Coloured caps finish the two ears of a toy robot's head. The same cap goes on both sides, so 200,000 are needed a year.

Heights are from the floor of the ear's round recess, outward.
- Recess: 16.2 mm across, 0.5 deep.
- In its middle, a hole 4.8 mm across goes 3.8 deep, to a floor 1.3 thick.
- A 2.3 × 6 tapping screw comes through that floor from inside; its head bears 5.1 below the datum.
- The screw must not show or break through.
- Children will pick at the rim, and the cap must stay on.
- Indoor use, with knocks when the toy tips over.

A snap could be picked loose, so the screw holds the cap from inside the ear. The cap is an ABS disc of 16 mm with a 4.6 mm boss that fills the hole and centres it. Being round, it fits either side.

The screw's tip comes 0.9 mm above the recess's floor, so the pilot hole runs on to 1.7. A flat cap would be thin there. The face therefore slopes up from the rim to a small raised centre at 2.9 mm, which keeps 1.2 mm of plastic over the hole.

The rim sits 0.5 mm deep in the recess and gives a fingernail no edge to get under. The mould parts at the cap's foot. Its gate is on the part of the rim that the recess hides. The rim has only 0.1 mm of room there, so the gate must be trimmed flush.

CAD program (CadQuery, mm):

```python
"""Ear cap. w runs outward from the middle of the head; the floor of the ear's recess, the brief's datum, is at w = 36.5."""

import math
import cadquery as cq

DRAFT = 0.6
PILOT = 1.8
BOSS = 4.6
EAR_TO = 37
CAP_D = 16
CAP_RISE = 2.4
TRIM_BOSS = 3.8


def turned(profile):
    """A profile of (radius, w) turned about the pull."""
    return cq.Workplane("XZ").polyline(profile).close().revolve(360, (0, 0, 0), (0, 1, 0))


def taper(length):
    return abs(length) * math.tan(math.radians(DRAFT))


def pin(d, root, tip):
    """A boss, or the pin that cores a hole: d across at the tip and wider toward the root."""
    return turned([(0, root), (d / 2 + taper(tip - root), root), (d / 2, tip), (0, tip)])


def pilot(mouth, floor):
    return pin(PILOT - 2 * taper(floor - mouth), mouth, floor)


CAP_FOOT = EAR_TO - 0.5

cap = turned([
    (0, CAP_FOOT),
    (CAP_D / 2, CAP_FOOT),
    (CAP_D / 2 - 0.2, EAR_TO + 1.3),
    (3.2, EAR_TO + CAP_RISE - 0.4),
    (2.7, EAR_TO + CAP_RISE),
    (0, EAR_TO + CAP_RISE),
])
cap = cap.edges("%CIRCLE").edges(cq.selectors.RadiusNthSelector(-2)).fillet(1)
cap = cap.faces(">Z").edges("%CIRCLE").fillet(0.5)

result = (
    cap
    .union(pin(BOSS, CAP_FOOT + 0.5, CAP_FOOT - TRIM_BOSS))
    .cut(pilot(CAP_FOOT - TRIM_BOSS, CAP_FOOT + 1.7))
)
```
